Inside each steered wheel unit a short vertical shaft brings the drive down to a bevel pinion. There are four units per robot, eight shafts a year.

Heights are from the wheel axle. The bevel pinion's bore starts at 25 mm and ends at 53.5 mm, where the lower bearing's inner ring begins. The upper bearing's inner ring ends at 73 mm. A spur gear, 8 mm wide, sits on it and ends at 81 mm. All bores are 8 mm hexagons. The bearings' outer rings are fixed in the housing, so the inner rings must not be pressed toward each other.

Torque peaks at 1.5 N m. The bevel teeth push sideways with 165 N, 27 mm below the lower bearing's middle. Nothing may work loose through shocks and frequent reversing.

The pinion hangs below its bearings, so bending matters most: 165 N x 27 mm = 4.5 N m. An 8 mm hexagon has a section modulus of 53 mm³, which gives about 84 MPa. Aluminium could carry that, but would bend three times as far and let the bevel teeth separate. I take 42CrMo4 steel, which bends about 0.02 mm over the overhang.

The shaft is hexagon bar, sawn and faced, so it drives both gears without keys. Both ends are chamfered and tapped M4, 9 mm deep, for screws with washers. The screws are set with thread lock, because they clamp only a washer and tightening alone may not hold them through the reversing.

Length is the critical size. The stack from pinion to gear measures 56 mm, and the shaft 56.2 mm. The washers therefore seat on the shaft's ends and can be tightened fully, while the parts between them keep 0.2 mm of play and the bearings run free.

The model, in CadQuery:

```python
"""Bevel shaft. Stands proud of its gear, so that the end screws seat on the shaft and leave its bearings free.
z = 0 is its lower end, 25 mm over the wheel axle."""

import math
import cadquery as cq

SMALL_HEX = 8
PITCH = {3: 0.5, 4: 0.7, 5: 0.8, 6: 1, 8: 1.25}  # ISO coarse threads
FACE = 8
WHEEL_D = 102
AXLE_Z = WHEEL_D / 2
CUP_Z = 122.5
END_FLOAT = 0.2
BEVEL_NOSE = 25  # the pinion's small end, over the axle


def tapped(body, face, d, depth):
    """A blind thread, with three pitches of core hole under it."""
    core = round(d - PITCH[d], 1)
    return body.faces(face).workplane().cboreHole(core, d, depth, depth + 3 * PITCH[d])


across = SMALL_HEX
length = CUP_Z + 1.5 + FACE + END_FLOAT - AXLE_Z - BEVEL_NOSE
thread = 4

corner = across / math.sqrt(3)
end, rise = across / 2 - 0.2, corner - across / 2 + 0.7
turned = (
    cq.Workplane("XZ")
    .polyline([(0, 0), (end, 0), (end + rise, rise), (end + rise, length - rise), (end, length), (0, length)])
    .close()
    .revolve(360, (0, 0), (0, 1))
)
shaft = cq.Workplane("XY").polygon(6, 2 * corner).extrude(length).intersect(turned)
shaft = tapped(shaft, ">Z", thread, 2 * thread + 1)
shaft = tapped(shaft, "<Z", thread, 2 * thread + 1)

result = shaft
```
